We need a stiffener that ties together the four motors of a 75 mm quadcopter and carries its battery. It lies flat under a soft plastic frame. Datum: the centre between the motors, in plan.

Motor axes are at x, y = ±26.5. Each has four M2 screws on a 9 mm circle, on lines parallel to x and y, with 3.8 mm heads bearing on this part. A pin must reach each shaft's end from below when propellers are pressed on.

The 28 g pack, 17 mm wide, hangs beneath along y, in a strap of 8 x 0.6 mm. A rubber pad of 16 x 14 x 0.5 mm, with a 10 x 8 mm window, is glued under this part at (0, -2) to grip the pack. An 8.5 x 10.6 mm plug passes upward at (-0.75, 11.3). Motor plugs of 3.2 x 5.5 mm pass straight up at (±14.5, ±3.3). Each motor's three wires are taped to this part on their way inward.

Each motor lifts with up to 1.5 N; the pack pulls with 3 N in a knock. Mass matters. 5,000 a year.

Stiffness for little mass alone would point to carbon laminate: 1.5 mm of it is about as stiff and some 1 g lighter. But the walls beside the screw holes are only 0.9 mm wide, and laminate splits there more readily in a knock. So I take 7075-T6 plate, 1.2 mm thick, and rout it flat in one piece, then anodise it.

The plan is an X with arms 4.6 mm wide. Lift on one arm gives 1.5 N x 22 mm = 33 N mm at the seat; over a section modulus of 4.6 x 1.2² / 6 = 1.10 mm³ that is 30 MPa. The tip moves about 0.1 mm.

Each end is cut back to four lobes, 4 mm wide, which is just enough under the screw heads. A 4 mm hole on the motor's axis admits the pin.

The middle widens to a 25 x 19 mm seat for the pack. Its sides stop 0.4 mm short of the rising motor plugs. Two slots of 9 x 2 mm take the strap, and a 10 x 8 mm window saves mass. The plug's way is 9.1 x 11.2 mm and opens through the rear edge. Fillets of 3 mm blend arms into seat.

The part in CadQuery (millimetres):

```python
"""Brace."""

import math
import cadquery as cq

WHEELBASE = 75
BRACE_T, BRACE_ARM_W, BRACE_END_D, BRACE_ROUND = 1.2, 4.6, 13, 3  # about as stiff as 1.5 mm of carbon laminate
BRACE_LOBE_W, BRACE_LOBE_ROUND = 4, 1.5  # each end is cut back to four lobes under the screw heads
BRACE_SEAT = (25, 19)  # battery seat for a 17 mm pack, narrow enough for the motor plugs to go straight up past it
STRAP_SLOT = (9, 2)
STRAP_SLOT_AT = 9.5
GRIP_Y = -2
SEAT_WINDOW = (10, 8, 1.5)  # lightens seat and pad
MOTOR_PCD, MOTOR_SCREW_HOLE, CLIP_HOLE = 9, 2.2, 4  # 11xx motor foot: four M2 on a 9 mm circle
USB_WAY = (9.1, 11.2, 1)  # way for the largest Micro-B plug of the USB standard, 8.5 x 10.6
USB_AT = (-0.75, 11.3)  # middle of the plug's way


def at_motors():
    """The four motors, each with its +x pointing away from the centre."""
    return cq.Workplane("XY").polarArray(WHEELBASE / 2, -45, 360, 4)


def at_motor_screws():
    return cq.Workplane("XY").polarArray(MOTOR_PCD / 2, 45, 360, 4)


def rounded_block(width, height, radius):
    return cq.Workplane("XY").rect(width, height).extrude(BRACE_T).edges("|Z").fillet(radius)


def usb_way():
    return rounded_block(*USB_WAY).translate((USB_AT[0], USB_AT[1], 0))


def crossed(bar):
    """The bar laid along both diagonals."""
    return bar.rotate((0, 0, 0), (0, 0, 1), 45).union(bar.rotate((0, 0, 0), (0, 0, 1), 135))


def brace_end():
    """Four lobes round a motor's screws, blended into the arm, which runs along -x."""
    lobes = crossed(cq.Workplane("XY").slot2D(BRACE_END_D, BRACE_LOBE_W).extrude(BRACE_T))
    arm = cq.Workplane("XY").center(-BRACE_END_D / 2, 0).rect(BRACE_END_D, BRACE_ARM_W).extrude(BRACE_T)
    return (
        lobes.union(arm)
        .edges("|Z")
        .filter(lambda e: math.hypot(e.Center().x, e.Center().y) < BRACE_LOBE_W)
        .fillet(BRACE_LOBE_ROUND)
        .edges("|Z")
        .filter(lambda e: abs(abs(e.Center().y) - BRACE_ARM_W / 2) < 0.01 and e.Center().x > -BRACE_END_D / 2)
        .fillet(BRACE_ROUND)
        .cut(cq.Workplane("XY").circle(CLIP_HOLE / 2).extrude(BRACE_T))
        .cut(at_motor_screws().circle(MOTOR_SCREW_HOLE / 2).extrude(BRACE_T))
    )


end = brace_end().val()

brace = (
    cq.Workplane("XY")
    .rect(*BRACE_SEAT)
    .extrude(BRACE_T)
    .union(crossed(cq.Workplane("XY").rect(WHEELBASE - BRACE_END_D, BRACE_ARM_W).extrude(BRACE_T)))
    .edges("|Z")
    .filter(lambda e: math.hypot(e.Center().x, e.Center().y) < BRACE_SEAT[0])
    .fillet(BRACE_ROUND)
    .union(at_motors().eachpoint(lambda loc: end.moved(loc)))
    .cut(rounded_block(*SEAT_WINDOW).translate((0, GRIP_Y, 0)))
    .cut(usb_way())
)

# round the two corners at the mouth of the plug's way
brace = (
    brace.edges("|Z")
    .sort(lambda e: math.hypot(e.Center().x - USB_AT[0], e.Center().y - USB_AT[1]))[:2]
    .fillet(0.5)
)

brace = brace.cut(
    cq.Workplane("XY")
    .pushPoints([(-STRAP_SLOT_AT, 0), (STRAP_SLOT_AT, 0)])
    .slot2D(*STRAP_SLOT, angle=90)
    .extrude(BRACE_T)
)

result = brace
```
